Two belts meet on this shaft in a robot's wrist drive. Heights in mm, from the lower face of the lower bearing, up positive.

- Two ball bearings, bore 10, at 0 to 6 and 12 to 18. The lower one stands on a fixed lip, bore 19, from -2 to 0.
- Pinion: bore 8 with a 3 mm keyway, from -21 to -3. Wheel: same bore, from -32 to -21, with a 22 mm recess 3.5 deep below. Their faces touch on a ring from 8 to 20.7 diameter.
- Torque from wheel to pinion: 3 N m at peak, reversing, without play.
- Above the bearings: a 1 mm shim, then a brake hub, bore 8 with a 3 mm keyway, 9 long, 0.6 N m. An M3 screw and washer hold it.
- Everything below the bearings goes on from below; the hub goes on from above.
- Floor of the housing: -34.5.
- 300 a year.

Reversing torque would soon hammer a key loose, so friction has to carry it. The shaft ends in an M8 thread. A thin nut, 4 high, at 12 N m pulls with about 12 / (0.2 × 0.008) = 7.5 kN and clamps wheel and pinion against a collar. Between their faces, at a friction of 0.15 and 7.6 mm mean radius, that holds 8.5 N m against 3. An ordinary nut, 6.8 high, would reach -35.3 and hit the floor. A keyway 1.8 deep takes a key as backup, and the brake hub's is as deep. A 3 x 3 key then stands 1.2 out and has a gap of 0.2 in a standard hub's keyway, which is 1.4 deep. In a keyway only 1.6 deep it would stand 1.4 out, with no gap, and might keep pinion, wheel and brake hub from going on. Between the brake hub's keyway and the M3 thread 0.7 of steel is left, enough for a screw that only holds the hub.

The shaft is turned from C45, each journal from its own end. The collar is 13 mm across and 3 thick, and also bears on the lower bearing's inner ring.

The 10 mm seat is 18.05 long, 0.05 more than the bearings' stack, so the shim rests on the shaft's step and does not squeeze the bearings. Above it, an 8 mm journal has a keyway open at the top for the brake hub and stops 0.5 mm short of the hub's end, so the M3 screw clamps the hub.

CAD program (FreeCAD, mm):

```python
"""Countershaft. The lower face of the lower bearing, from which the brief counts, is at z = 42 here; up is the same."""

import FreeCAD as App
import Part
from FreeCAD import Vector

PITCH = {3: 0.5, 4: 0.7, 5: 0.8, 6: 1.0, 8: 1.25, 10: 1.5, 32: 1.5}
LEAD_IN = 0.5  # chamfer on bores, spigots and shaft ends


def revolved(profile):
    """The solid of revolution about z of an outline of (radius, z)."""
    points = [Vector(r, 0, z) for r, z in profile]
    face = Part.Face(Part.makePolygon(points + points[:1]))
    return face.revolve(Vector(0, 0, 0), Vector(0, 0, 1), 360)


def tapped_hole(d, mouth, end):
    """A blind tapped hole down the axis, with the core drilled three pitches deeper than the thread."""
    r, core, tip = d / 2, (d - PITCH[d]) / 2, end - 3 * PITCH[d]
    return revolved([(0, mouth), (r, mouth), (r, end), (core, end), (core, tip), (0, tip)])


FIT = 0.02  # what a spigot is under its bore
DECK = 54
BRIDGE_TOP = DECK + 6
BRAKE_HUB = 9
BEARING_BORE = 10
BARREL_BOTTOM = 40
BARREL_LIP = 2
COUNTER_D, COUNTER_COLLAR, COUNTER_BOTTOM, COUNTER_SHOULDER = 8, 13, 9, 39
COUNTER_KEY, COUNTER_KEY_Z, COUNTER_KEYWAY = 3, (13.6, 33.6), 1.8  # DIN 6885 B, 3 x 3 x 20: its square end bears in the whole of the wheel's hub
LOWER_BEARING = BARREL_BOTTOM + BARREL_LIP
END_FLOAT = 0.05
COUNTER_STEP = BRIDGE_TOP + END_FLOAT
SHIM = (14, COUNTER_D, 1)
ROLL_HUB_Z = COUNTER_STEP + SHIM[2]
COUNTER_TOP, HUB_KEY_Z = ROLL_HUB_Z + BRAKE_HUB - 0.5, ROLL_HUB_Z + 0.25
COUNTER_KEYWAYS = [(COUNTER_KEY_Z[0] - COUNTER_KEY / 2, COUNTER_KEY_Z[1] + COUNTER_KEY / 2), (HUB_KEY_Z, COUNTER_TOP + COUNTER_KEY)]


def key_shape(width, z0, z1, x0, x1):
    """A round-ended parallel key along z, from x0 to x1 off the shaft's axis."""
    r = width / 2
    a, b = Vector(x0, -r, z0 + r), Vector(x0, r, z0 + r)
    c, d = Vector(x0, r, z1 - r), Vector(x0, -r, z1 - r)
    outline = Part.Wire([
        Part.Arc(a, Vector(x0, 0, z0), b).toShape(),
        Part.LineSegment(b, c).toShape(),
        Part.Arc(c, Vector(x0, 0, z1), d).toShape(),
        Part.LineSegment(d, a).toShape(),
    ])
    return Part.Face(outline).extrude(Vector(x1 - x0, 0, 0))


low, collar, high, c = (COUNTER_D - FIT) / 2, COUNTER_COLLAR / 2, BEARING_BORE / 2, LEAD_IN
shaft = revolved([(0, COUNTER_BOTTOM), (low - 0.8, COUNTER_BOTTOM), (low, COUNTER_BOTTOM + 0.8), (low, COUNTER_SHOULDER), (collar, COUNTER_SHOULDER), (collar, LOWER_BEARING), (high, LOWER_BEARING),
                  (high, COUNTER_STEP - 0.3), (high - 0.3, COUNTER_STEP), (low, COUNTER_STEP), (low, COUNTER_TOP - c), (low - c, COUNTER_TOP), (0, COUNTER_TOP)])
for z0, z1 in COUNTER_KEYWAYS:
    shaft = shaft.cut(key_shape(COUNTER_KEY, z0, z1, COUNTER_D / 2 - COUNTER_KEYWAY, COUNTER_D))
shaft = shaft.cut(tapped_hole(3, COUNTER_TOP, COUNTER_TOP - 8.5))

result = shaft
Part.show(result)
```
